This is the upper half of the clamp that holds a drone's motor pod on the end of a 40 mm arm tube. Taking the motor's axis and the tube's axis as datums, the pod's saddle lies 52 to 92 mm inboard with its joint face 0.5 mm below the tube's axis, and has four M3 threads 75 and 85 mm inboard and 25.5 mm to each side; the pod, 97 mm round about the motor's axis, narrows to the saddle's 47 mm in a sweep of 45 mm radius on each side, and its rim, 12 mm above the tube's axis, ends where the saddle begins and should run on without a ledge that collects residue. The rotor's 150 N of thrust, levering about the tube's end 53 mm inboard, lifts the far edge with about 200 N, in spray and daily washing; make 2,400 a year.

The lifted edge lies 7 mm beyond the outer screws. If the cap rocks about the inner pair, the outer two take 200 × 17 / 10 = 340 N, or 170 N each, which is easy for M3. The shape is what costs money: a half-round, ears and blended shoulders. At 2,400 a year that suits die casting in A380, with only the screw holes drilled afterwards, and paint against the spray.

The half-round is 3.5 mm thick over the tube and 40 mm long. Its joint face stands 0.5 mm above the tube's axis, which leaves a 1 mm gap to the pod, so the screws close on the tube and not on the castings. The ears are 7 mm thick and reach 30 mm to each side.

The shoulders start level with the pod's rim and slope down to the ears, so there is no ledge. Outer faces have 1.5° of draft. The crown is whole. Slots across it would serve no need here, and one of 3.5 × 18.3 mm, closed underneath by the tube, would be a pocket that can hold spray 1.5 mm deep over the top of the tube.

The model, in build123d:

```python
"""Clamp cap."""

import functools
import math
from build123d import *

CLEAR = {3: 3.4, 4: 4.5, 5: 5.5}
TUBE_D = 40
POD_D = 97
POD_TOP = 12
POD_SWEEP = 45
CAST_DRAFT = 1.5
SADDLE_X = (-92, -52)
SADDLE_D = 47
SADDLE_GAP = 1
EAR_X, EAR_Y, EAR_SCREWS, EAR_SCREW_Y, EAR_T = (-91, -69), 30, (-85, -75), 25.5, (8, 7)
UP = (0, 0, 1)
OUT = (1, 0, 0)


def polar(radius, degrees):
    return (radius * math.cos(math.radians(degrees)), radius * math.sin(math.radians(degrees)))


def round_bar(d, at, way, length, mode=Mode.ADD):
    add(Solid.make_cylinder(d / 2, length, Plane(origin=at, z_dir=way)), mode=mode)


def bore(d, at, way, depth):
    round_bar(d, at, way, depth, Mode.SUBTRACT)


def inside_corners(sketch):
    """The re-entrant corners of a sketch, here where the pod meets the saddle."""
    face = sketch.faces()[0]
    plane = Plane(face)
    around = [plane.x_dir * x + plane.y_dir * y for x, y in (polar(0.05, 5 + 15 * k) for k in range(24))]
    return [v for v in face.outer_wire().vertices() if sum(face.is_inside(Vector(v) + step) for step in around) > 13]


EAR_HOLES = [(x, side * EAR_SCREW_Y) for x in EAR_SCREWS for side in (1, -1)]


def drafted_pad(xs, half_width, z, height, corner=2):
    """A cast pad that stands on the plane z, upward or downward."""
    with BuildSketch(Plane.XY.offset(z)) as pad:
        with Locations((sum(xs) / 2, 0)):
            RectangleRounded(xs[1] - xs[0], 2 * half_width, corner)
    return extrude(pad.sketch, height, taper=CAST_DRAFT, mode=Mode.PRIVATE)


def saddle(xs, z, way):
    """Half a solid round bar along the arm, with draft on its ends."""
    return Solid.make_cylinder(SADDLE_D / 2, 100, Plane.YZ.offset(-120)) & drafted_pad(xs, SADDLE_D, z, way * SADDLE_D)


def pod_plan(inset=0):
    """A circle under the motor, which sweeps into the saddle."""
    with BuildSketch() as plan:
        Circle(POD_D / 2 - inset)
        Rectangle(-SADDLE_X[0], SADDLE_D - 2 * inset, align=(Align.MAX, Align.CENTER))
        fillet(inside_corners(plan.sketch_local), POD_SWEEP + inset)
    return plan.sketch


def shoulder(xs, z):
    """The pod's plan, as high as its rim, and the top of the saddle, between two stations along the arm."""
    with BuildPart() as upper:
        extrude(Pos(0, 0, z) * pod_plan(), POD_TOP - z, taper=CAST_DRAFT)
        add(saddle((SADDLE_X[0], 0), z, 1))
        add(drafted_pad(xs, POD_D, z, SADDLE_D), mode=Mode.INTERSECT)
    return upper.part


@functools.cache
def clamp_cap_casting():
    """Its shoulders carry the pod's rim on, and slope down to the ears."""
    face = SADDLE_GAP / 2
    ears = face + EAR_T[1]
    with BuildPart() as cap:
        add(shoulder(SADDLE_X, face))
        split(bisect_by=Plane(origin=(EAR_X[1], 0, ears), z_dir=(ears - POD_TOP, 0, SADDLE_X[1] - EAR_X[1])), keep=Keep.BOTTOM)
        add(saddle(SADDLE_X, face, 1))
        add(drafted_pad(EAR_X, EAR_Y, face, EAR_T[1]))
        bore(TUBE_D, (SADDLE_X[0] - 1, 0, 0), OUT, 60)
    return cap.part


with BuildPart() as cap:
    add(clamp_cap_casting())
    for x, y in EAR_HOLES:
        bore(CLEAR[3], (x, y, 0), UP, SADDLE_GAP + EAR_T[1])

result = cap.part
```
